A 200 kg laboratory cabinet rolls on four castors. At its place, two feet at the front corners are screwed down to level it and stop it rolling.

- Each foot screws into a fixed vertical socket, M10 x 1.5. The socket's mouth is 35 mm above the floor and its thread 17 mm deep.
- From the position where it just touches a level floor, the foot must go up 3 mm for rolling and down 5 mm for levelling.
- Normal load is 2,000 / 4 = 500 N. On an uneven floor one foot may take 1,000 N.
- A push on the cabinet puts up to 200 N sideways on the foot, at the floor.
- It is turned by hand, without tools. Its axis is 22 mm in from the cabinet's front and side. The skirt there, of 2 mm sheet, is cut away from the corner for 40 mm along the front and 42 mm along the side, up to 50 mm above the floor.
- Floors are mopped, and solvent may drip.
- 1,200 a year.

Levelling asks for a broad base and enough thread. The foot is turned in one piece from free-cutting steel, which suits a part that is all turning and thread, and zinc plated against mop water.

The body is 30 mm across. The nearest edge of the skirt is 27 mm from its axis, which leaves 12 mm for fingers, and the corner itself is open. Its flat base is 28 mm wide inside the chamfer, so 1,000 N presses on the floor with 1,000 / 616 = 1.6 MPa. The body is 26 mm high, to give fingers something to hold, and stops 9 mm below the socket.

Fingers can't turn it under load. With friction of 0.15 in the thread and 0.2 on the floor, 500 N acts on arms of 1.0 and 1.9 mm and asks for 500 x 2.9 = 1,450 Nmm, or 1.5 Nm. A pinch of 60 N on the smooth body, at a friction of 0.3, gives 2 x 0.3 x 60 x 15 = 540 Nmm, or 0.5 Nm. So the foot is turned only with the weight off it. For levelling, before the cabinet is filled and while it weighs 112 kg, a second person blocks the rear castors and tips it back by its rear handles, with about 1,100 / 2 x 460 / 1,040 = 240 N. Once filled it asks for 2,000 / 2 x 460 / 1,040 = 440 N. So before it is rolled away two people tip it, one at each handle with 220 N, just until the feet are clear of the floor, and a third screws them up.

The stem is 22 mm long. With the foot on a level floor 13 mm of it is in the socket. That leaves 4 mm of thread for going up, and 8 mm still engaged after going down 5 mm.

The side push is the hardest load on the given thread. At full reach it bends the M10 core with 200 x 40 / 53 = 150 MPa, and this steel yields above 300 MPa.

The part in build123d (millimetres):

```python
"""Foot."""

from build123d import *

FOOT_D = 30
FOOT_H = 26
FOOT_STEM = 22
FOOT_OUTSIDE = [(FOOT_D / 2 - 1, 0), (FOOT_D / 2, 1), (FOOT_D / 2, FOOT_H - 2), (FOOT_D / 2 - 2, FOOT_H), (5, FOOT_H), (5, FOOT_H + FOOT_STEM - 1), (4, FOOT_H + FOOT_STEM)]
profile = [(0, 0), *FOOT_OUTSIDE, (0, FOOT_H + FOOT_STEM)]

with BuildPart() as p:
    with BuildSketch(Plane.XZ):
        with BuildLine():
            for a, b in zip(profile, profile[1:] + profile[:1]):
                RadiusArc(a[:2], b[:2], -b[2]) if len(b) > 2 else Line(a[:2], b)
        make_face()
    revolve(axis=Axis.Z)

result = p.part
```
